Background: three AA cells lie side by side in a plastic tray and are joined in series. This part links the plus of one cell to the minus of the next.

What it must do and fit:
- The cells' axes are 14.7 mm apart, 7.25 mm below the closed top end of the slot.
- The tray's slot is 26.0 mm wide at that end and open at the bottom, where the part is pushed in. Each side of the slot leans out by 0.7° toward the bottom. Ribs leave about 0.45 mm for its thickness, and the bay is 14.9 mm deep.
- A steel spring, 4.6 mm across, is soldered on at the minus cell. The other cell's pip touches the bare surface.
- Each cell presses with about 4 N.
- Current up to 0.75 A, with little loss.
- It must stay in when the cells are changed, and not tarnish in a damp cupboard.
- 200,000 a year.

A flat link made 200,000 times a year is a stamping. Brass strip conducts well, solders easily and is cheap; nickel plating keeps the touching surface bright.

The strip is 0.4 mm thick, which slides into the slot. The plate measures 25.7 x 14.6 mm, so it reaches 5.5 mm past the middle of each cell, and its face rests on the tray's wall. The cells' 4 N can't bend it, and it needs no formed ribs. Between the cells its resistance is about 0.2 milliohm, which is nothing at 0.75 A.

One barb on each short edge, 0.4 mm high, makes the plate 26.5 mm wide there. The barbs' tips lie 4.5 mm below the slot's closed end, where the slot has widened to 26.1 mm, so they bite about 0.2 mm into the plastic on each side. The barbs slope toward the leading end and are square behind, so the plate goes in easily and resists coming out. The corners are rounded to 0.8 mm, so they don't catch in the slot.

The part in CadQuery (millimetres):

```python
"""Bridge contact."""

import cadquery as cq

CELL_PITCH = 14.7
STRIP_T, PLATE_W, PLATE_H, TAG, TAG_X = 0.4, 11, 14.6, (3.4, 5.2), -2.1  # TAG and TAG_X shape the solder tag of the plate for one cell; this part has none
BARB = (0.4, 2, 4.5)
TAG_HOLE = (TAG_X, TAG[1] - TAG[0] / 2), 1.2


def contact_outline(cells):
    """Corners with their radii. A barb on each edge bites into the tray, and the plate for one cell carries a solder tag."""
    half, left, right = (PLATE_W + (cells - 1) * CELL_PITCH) / 2, TAG_X - TAG[0] / 2, TAG_X + TAG[0] / 2
    edge = [(half, 0, 0.8), (half, -BARB[1], 0), (half + BARB[0], -BARB[2], 0), (half, -BARB[2], 0), (half, -PLATE_H, 0.8)]
    plate = [(-x, y, radius) for x, y, radius in edge] + edge[::-1]
    return plate + [(right, 0, 0.2), (right, TAG[1], 0.6), (left, TAG[1], 0.6), (left, 0, 0.2)] * (cells == 1)


cells = 2

corners = contact_outline(cells)
plate = cq.Workplane("XY").polyline([(x, y) for x, y, _ in corners]).close().extrude(STRIP_T)
for x, y, radius in corners:
    if radius:
        plate = plate.edges(cq.selectors.NearestToPointSelector((x, y, STRIP_T / 2))).fillet(radius)
if cells == 1:
    plate = plate.cut(cq.Workplane("XY").pushPoints([TAG_HOLE[0]]).circle(TAG_HOLE[1] / 2).extrude(STRIP_T))

result = plate
```
